We need the body of a fanless servo motor, 3,000 a year. It holds the stator, joins two brackets and sheds 160 W from the winding, and the core's own loss, into still air.

Measure from the rear end face. The brackets' faces are 87 mm apart. The stator is a steel stack 200.3 mm in diameter, from 13 to 68 mm, inserted from the rear; a 4 mm pin in your wall clocks it, opposite the connector box, at 19 mm. The rear bracket's register is 200.99 mm, the front one's 195.99, each 4 high, each with a 2 mm O-ring. Four M6 bolts run through on a 230 mm circle, the first 30° clockwise from the connector box, seen from the front.

This box, 47 mm wide, seats 109 mm from the axis. Its 33 × 10 opening is centred at 10 mm, with three M4 screws at 20.5 mm, spaced 12.5. Stay inside a 220 mm square and leave its corners clear: four M12 mounting screws on a 235 mm circle have their 18 mm heads there, behind the front bracket's flange. The stator must not slip at 55 N m and 100 °C.

Fins, panels and bolt ways all run lengthwise, so one 6063 extrusion forms them. It conducts heat well and is light.

- The stator's bore is 200 mm, 0.3 under the stack. Heated to 150 °C the frame opens by 0.6 and the stack drops in against a 2.5 mm shoulder at 68 mm. At 100 °C at least 0.06 of interference is left, good for roughly 500 N m.
- The wall over the stator is 8 mm. Twenty fins stand on it, the tallest 14 mm, all inside a 218 mm square.
- Still air alone does not cool it. The outside is about 0.1 m²; at 100 °C in air of 40 °C, with 10 W/m²K, it sheds some 60 W, 100 W short of the winding's loss alone. More fins don't cure it: with the core's loss there are some 230 W to shed, which takes 0.38 m², and fins every 9 mm in all the room that the panels and the M12 heads leave would make it 0.17. So the need is not met, and the lead engineer has to choose before the frame is made: either the front bracket passes that 100 W and the core's loss into the robot's casting, or the rated current and speed both come down. The frame's wall can carry the heat forward, with a drop of some 7 K from the stack's middle to the front face. Less current alone won't do: at 2000 rpm the core, 5.6 kg at some 12 W/kg, loses over 60 W by itself. At half the speed it loses some 25 W, which leaves the winding 35 W: about half the current, and a quarter of the power.
- The bolt ways stay as extruded. They are 7.5 mm wide, to absorb the profile's tolerance, with 2.75 of wall outside.
- Shrinking spreads the ends, so the 196 and 201 mm registers are bored afterwards, true to the stator. O-ring glands lie in both end faces.
- One 55 mm panel is milled flat for the box, with the lead window and M4 holes.

CAD program (build123d, mm):

```python
"""Frame."""

from functools import cache
from math import asin, cos, degrees, dist, radians, sin
from build123d import *

Z_FACE = 176  # the motor's mounting face; this, Z_STACK and Z_BOX count from the motor's rear end, 76 behind the frame's
FLANGE_T = 13
REGISTER_H = 4
FRAME, FRAME_D, FRAME_L = 218, 216, 87
PANEL_W = 55
FINS = [(-21, 3, 116), (21, 3, 116), (29.5, 4.5, 122), (-36, 3, 111), (36, 3, 111)]  # on each side: angle, width, tip radius
FIN_TIP, FIN_ROOT = 1.2, 0.8  # radii
FLUTES, FLUTE_W, FLUTE_DEPTH = 432, 1.2, 0.1  # the fine reeding of the round wall, counted all round
TIE_ANGLE = -30
TIE_R = 115
TIE_BOSS_W = 16
TIE_BOSS_R = 121.5
TIE_PORT = 7.5  # the tie bolts' ways stay as extruded, with room for the profile's tolerance
FRAME_BORE, FRAME_REAR_BORE, REGISTER_STEP = 196, 201, 0.5  # both registers are bored out of their step after the stator is shrunk in
GLAND_W = 2.7
GLAND_H = 1.55
WINDOW_W, WINDOW_H, WINDOW_Y, WINDOW_R, WALL_CUT = 33, 10, -2, 3.5, 12  # for the leads, about the box's centre
Z_FRAME = Z_FACE - FLANGE_T - FRAME_L
SHEETS = 110
SHEET_T = 0.5
STATOR_D = 200
PIN_D = 4
PIN_UP = 6
STACK, Z_STACK = SHEETS * SHEET_T, 89
Z_BOX = 88
BOX_SCREW_X, BOX_SCREW_Y = (-12.5, 0, 12.5), 8.5  # the middle one is the earth screw


def polar(r, angle):
    return r * cos(radians(angle)), r * sin(radians(angle))


def circle_of(r, count, first=0):
    return [polar(r, first + 360 * k / count) for k in range(count)]


def chamfered(points):
    """An outline in which each corner (r, z, c) is broken by c."""
    out = []
    for k, p in enumerate(points):
        if len(p) == 2:
            out.append(p)
            continue
        for q in (points[k - 1], points[(k + 1) % len(points)]):
            share = p[2] / dist(p[:2], q[:2])
            out.append((p[0] + (q[0] - p[0]) * share, p[1] + (q[1] - p[1]) * share))
    return out


def half_section(points, plane=Plane.XZ):
    """The sketch that a round piece is revolved from."""
    with BuildSketch() as sketch:
        Polygon(*chamfered(points), align=None)
    return plane * sketch.sketch


def hole_sketch(places, d, z=0.0):
    with BuildSketch() as sketch:
        with Locations(*places):
            Circle(d / 2)
    return Plane.XY.offset(z) * sketch.sketch


TIE_HOLES = circle_of(TIE_R, 4, TIE_ANGLE)
BOX_HOLES = [(x, BOX_SCREW_Y) for x in BOX_SCREW_X]


def frame_mouth(d):
    """The O-ring's gland and the register d at one end of the frame, as (radius, depth)."""
    r = d / 2
    return [(r + GLAND_W, 0), (r + GLAND_W, GLAND_H), (r, GLAND_H, 0.3), (r, REGISTER_H), (r - REGISTER_STEP, REGISTER_H + REGISTER_STEP)]


STATOR_SEAT = [(r, Z_STACK + STACK - Z_FRAME) for r in (STATOR_D / 2, FRAME_BORE / 2 - REGISTER_STEP)]
FRAME_BORING = [*frame_mouth(FRAME_REAR_BORE), *STATOR_SEAT, *[(r, FRAME_L - depth, *edge) for r, depth, *edge in reversed(frame_mouth(FRAME_BORE))]]
PIN_Z = Z_STACK + PIN_UP - Z_FRAME
RIBS = [*FINS, (TIE_ANGLE, TIE_BOSS_W, TIE_BOSS_R)]


def flute_angles():
    """The flutes of one side, where neither panel, fin nor boss stands."""
    taken = [(angle, degrees(asin((width + 2 * FIN_ROOT + FLUTE_W) / FRAME_D))) for angle, width, _ in (*RIBS, (0, PANEL_W, 0))]
    places = [360 * (k + 0.5) / FLUTES - 45 for k in range(FLUTES // 4)]
    return [place for place in places if all(abs(place - angle) > half for angle, half in taken)]


@cache
def frame_profile(stock=0.0):
    """The extrusion's outline, with stock on the connector's panel."""
    flute_r = (FLUTE_W ** 2 / 4 + FLUTE_DEPTH ** 2) / (2 * FLUTE_DEPTH)
    with BuildSketch() as profile:
        Circle(FRAME_D / 2)
        for angle, width, tip in RIBS:
            with PolarLocations(tip - 10, 4, angle):
                RectangleRounded(20, width, FIN_TIP)
        Rectangle(FRAME, FRAME, mode=Mode.INTERSECT)
        RectangleRounded(FRAME, PANEL_W, FIN_TIP)
        with Locations((0, -stock / 2)):
            RectangleRounded(PANEL_W, FRAME + stock, FIN_TIP)
        fillet([v for v in profile.vertices() if abs(dist((v.X, v.Y), (0, 0)) - FRAME_D / 2) < 0.001], FIN_ROOT)
        with Locations([place for angle in flute_angles() for place in circle_of(FRAME_D / 2 + flute_r - FLUTE_DEPTH, 4, angle)]):
            Circle(flute_r, mode=Mode.SUBTRACT)
    return profile.sketch


def window_sketch(inset=0.0):
    with BuildSketch() as window:
        with Locations((0, WINDOW_Y)):
            RectangleRounded(WINDOW_W - 2 * inset, WINDOW_H - 2 * inset, WINDOW_R - inset)
    return window.sketch


panel = Plane((0, -FRAME / 2, Z_BOX - Z_FRAME), (1, 0, 0), (0, -1, 0))
with BuildPart() as frame:
    extrude(frame_profile(), amount=FRAME_L)
    revolve(half_section([(0, 0), *FRAME_BORING, (0, FRAME_L)]), Axis.Z, mode=Mode.SUBTRACT)
    extrude(hole_sketch(TIE_HOLES, TIE_PORT), amount=FRAME_L, mode=Mode.SUBTRACT)
    extrude(panel * window_sketch(), amount=-WALL_CUT, mode=Mode.SUBTRACT)
    extrude(panel * hole_sketch(BOX_HOLES, 4), amount=-WALL_CUT, mode=Mode.SUBTRACT)
    with BuildSketch(Plane((0, FRAME / 2, PIN_Z), (1, 0, 0), (0, 1, 0))):  # for the stator's pin
        Circle((PIN_D - 0.02) / 2)
    extrude(amount=-WALL_CUT, mode=Mode.SUBTRACT)

result = frame.part
```
